Needed: the large wheel of a 6:1 spur stage that turns a toy drone's propeller shaft. Heights are from the floor on which the drone stands.
- Pinion: PA6, 9 teeth, module 0.35, 20°, profile shift +0.4, tip diameter 4.0; full teeth from 40.6 to 44.4; centre distance 11.025.
- Shaft: 2 mm, knurled over its lowest 3.8; lower end at 40.0.
- Bush above: flange 5 across, face at 44.3. The wheel pushes the rotor's lift, up to 0.7 N, against it and needs about 0.2 of float there.
- Hull: round opening of 20 mm from 41.5 to 42.3.
- Cap below: pip at 38.95.
- Torque 7.7 mN m at 6,900 rpm, 12 mN m in a jam. No lubrication. Every gram counts.
- Six per drone, 300,000 a year.

Six to one on nine teeth makes 54, with a shift of −0.4 to suit the pinion. The tip diameter is then 19.3 mm, which passes the 20 mm opening with 0.3 all round.

Acetal slides well on the nylon pinion without grease, and moulding gives finished teeth. Tooth load is small, 12/9.45 = 1.3 N even in a jam, so the face is only 2 mm wide. Behind the teeth a rim of about 1 mm remains; inside it the web is 0.9 thick, with six 3.4 mm holes to save mass.

The hub is 4.2 across and longer than the teeth, to give the shaft a bore 4.1 mm deep. Its bore is 1.92, so the knurl presses in with 0.08. The bore is blind with its floor at 40.0: pushing the shaft home puts the hub's top at 44.1, which sets the 0.2 of float without measuring. The upper tooth ends are chamfered 0.25 to slide into mesh.

The part in build123d (millimetres):

```python
"""Main gear."""

import math
from build123d import *

DRAFT = 0.7
MODULE = 0.35
GEAR_TEETH = 54
SHIFT = 0.4
BACKLASH = 0.1
PRESS = 0.08  # taken up by the shaft's knurl, which bites into the smooth bore
GEAR_CHAMFER = 0.25
GEAR_Z, GEAR_W, GEAR_WEB, GEAR_HUB_D, GEAR_HUB_Z = 41.9, 2, 0.9, 4.2, (39.3, 44.1)
GEAR_HOLES, GEAR_HOLE_D, GEAR_HOLE_R = 6, 3.4, 5.1
SHAFT_D = 2
SHAFT_Z = 40


def polar(r, angle):
    return r * math.cos(math.radians(angle)), r * math.sin(math.radians(angle))


def slope(angle):
    return math.tan(math.radians(angle))


def post(d, z0, z1, draft=DRAFT, mode=Mode.ADD):
    """A round boss or hole at the current places: d across at z0, narrowing toward z1."""
    far = d - 2 * abs(z1 - z0) * slope(draft)
    low, high = (d, far) if z1 > z0 else (far, d)
    with Locations((0, 0, (z0 + z1) / 2)):
        if draft:
            Cone(low / 2, high / 2, abs(z1 - z0), mode=mode)
        else:
            Cylinder(d / 2, abs(z1 - z0), mode=mode)


def bore(d, z0, z1, draft=0):
    post(d, z0, z1, draft, Mode.SUBTRACT)


def tooth_outline(teeth, shift, addendum):
    """Involute teeth of 20 degrees, the first on +x. Backlash and roots allow 0.1 of error in the centre distance."""
    pressure, pitch_r = math.radians(20), MODULE * teeth / 2
    base, tip, root = pitch_r * math.cos(pressure), pitch_r + MODULE * (addendum + shift), pitch_r + MODULE * (shift - 1.35)
    involute = lambda a: math.tan(a) - a
    thick = MODULE * (math.pi / 2 + 2 * shift * math.tan(pressure)) - BACKLASH / 2
    half = lambda r: math.degrees(thick / (2 * pitch_r) + involute(pressure) - involute(math.acos(min(base / r, 1))))
    start, step = max(base, root), 360 / teeth
    with BuildLine() as tooth:
        for way in (-1, 1):
            ThreePointArc(*[polar(r, way * half(r)) for r in (start, (start + tip) / 2, tip)])
            if start > root:
                Line(*[polar(r, way * half(start)) for r in (root, start)])
        Line(*[polar(tip, way * half(tip)) for way in (-1, 1)])
        Line(polar(root, half(start)), polar(root, step - half(start)))
    with BuildSketch() as outline:
        make_face([edge.rotate(Axis.Z, k * step) for k in range(teeth) for edge in tooth.edges()])
    return outline.sketch


def lead_in(d, z, way, size=0.25):
    """A chamfer at the mouth of a bore that runs from z along way."""
    bore(d + 2 * size, z, z + way * size, 45)


def tooth_chamfer(tip_d, z, way, size):
    """Breaks the ends of the teeth that lie at z, so that they slide into mesh; the teeth run from there along way."""
    with BuildPart() as ring:
        with BuildSketch(Plane.XZ):
            Polygon((tip_d / 2 - size, z), (tip_d / 2 + 0.1, z), (tip_d / 2 + 0.1, z + way * (size + 0.1)), align=None)
        revolve(axis=Axis.Z)
    return ring.part


top = GEAR_Z + GEAR_W
with BuildPart() as gear:
    extrude(Pos(0, 0, GEAR_Z) * tooth_outline(GEAR_TEETH, -SHIFT, 1), amount=GEAR_W)
    add(tooth_chamfer(MODULE * (GEAR_TEETH + 2 - 2 * SHIFT), top, -1, GEAR_CHAMFER), mode=Mode.SUBTRACT)
    bore(MODULE * GEAR_TEETH - 3.2, top, GEAR_Z + GEAR_WEB, 3)
    post(GEAR_HUB_D, *GEAR_HUB_Z, 0)
    with PolarLocations(GEAR_HOLE_R, GEAR_HOLES):
        bore(GEAR_HOLE_D, GEAR_Z - 1, top)
    bore(SHAFT_D - PRESS, SHAFT_Z, GEAR_HUB_Z[1])  # blind: the shaft is pressed home on its floor, which sets the end float
    lead_in(SHAFT_D - PRESS, GEAR_HUB_Z[1], -1)

result = gear.part
```
